Seal the joint between a servo motor's rear bracket and its cover against coolant splash, to IP65.

The two castings meet metal to metal. The cover has a rebate 0.8 mm deep for the seal, and the bracket's face is flat there. Seen from the shaft's axis, the rebate's outer edge is a circle of 87.5 mm joined by a boss toward one side, 44.4 wide, that ends 57.5 from the axis. The inner corners where boss and circle meet have a radius of 4.5, the outer corners 6.5. Inside the circle stands a spigot, 79.92 across. In the boss the cover is open over a width of 40 mm, out to 54.3.

The joint may be opened for service, and reaches perhaps 100 °C. The yearly need is 5,000.

Coolant and moderate heat point to nitrile rubber. The outline is flat, so it is cut from sheet on a steel-rule die; a moulded cord would need a mould and a proper groove.

The sheet is 1 mm thick. In a rebate of 0.8 it is squeezed by a fifth, and the metal seat fixes that, not the fitter's hand.

The band follows the rebate with 0.2 mm of play, so it drops in without stretching. It is 2.5 mm wide. Along the sides of the boss its inner edge overhangs the cover's opening, and 2 mm of its width is squeezed. That is the narrowest sealing strip, and the one to watch in the splash test.

The room round the circle limits the width. Rubber keeps its volume when squeezed, and between the spigot and the rebate's outer wall there is room for 3.79 × 0.8 = 3.03 mm². A band 3.1 mm wide has a section of 3.1 × 1 = 3.1 mm², and would hold the castings off their metal seat. At 2.5 mm it fills just over four fifths of that room. The spigot is 1.1 mm away, too far to guide the band, so the band is laid in the cover first, where the rebate's outer wall guides it and a few dabs of grease keep it from dropping out as the cover is turned to the bracket.

The part in CadQuery (millimetres):

```python
"""Cover gasket."""

import cadquery as cq

GASKET_T = 1
GASKET_W = 2.5  # the squeezed rubber needs room to spread beside the spigot
GASKET_PLAY = 0.2
GASKET_LAND = 1.3
COVER_REBATE_D, COVER_REBATE_REACH = 87.5, 57.5
BOSS_W = 47


def keyhole(d, width, reach, blend_r, height, corner_r):
    """A circle with a boss toward -x."""
    boss = cq.Workplane("XY", origin=(-reach, 0, 0)).box(
        reach, width, height, centered=(False, True, False)
    )
    return (
        cq.Workplane("XY")
        .circle(d / 2)
        .extrude(height)
        .rotate((0, 0, 0), (0, 0, 1), 180)
        .union(boss)
        .edges("|Z").edges(">X").fillet(blend_r)
        .edges("|Z").edges("<X").fillet(corner_r)
    )


def cover_rebate(inset=0.0):
    return keyhole(
        COVER_REBATE_D - 2 * inset,
        BOSS_W - 2 * (GASKET_LAND + inset),
        COVER_REBATE_REACH - inset,
        4.5 + inset,
        GASKET_T,
        6.5 - inset,
    )


outer, inner = cover_rebate(GASKET_PLAY), cover_rebate(GASKET_PLAY + GASKET_W)

result = outer.cut(inner)
```
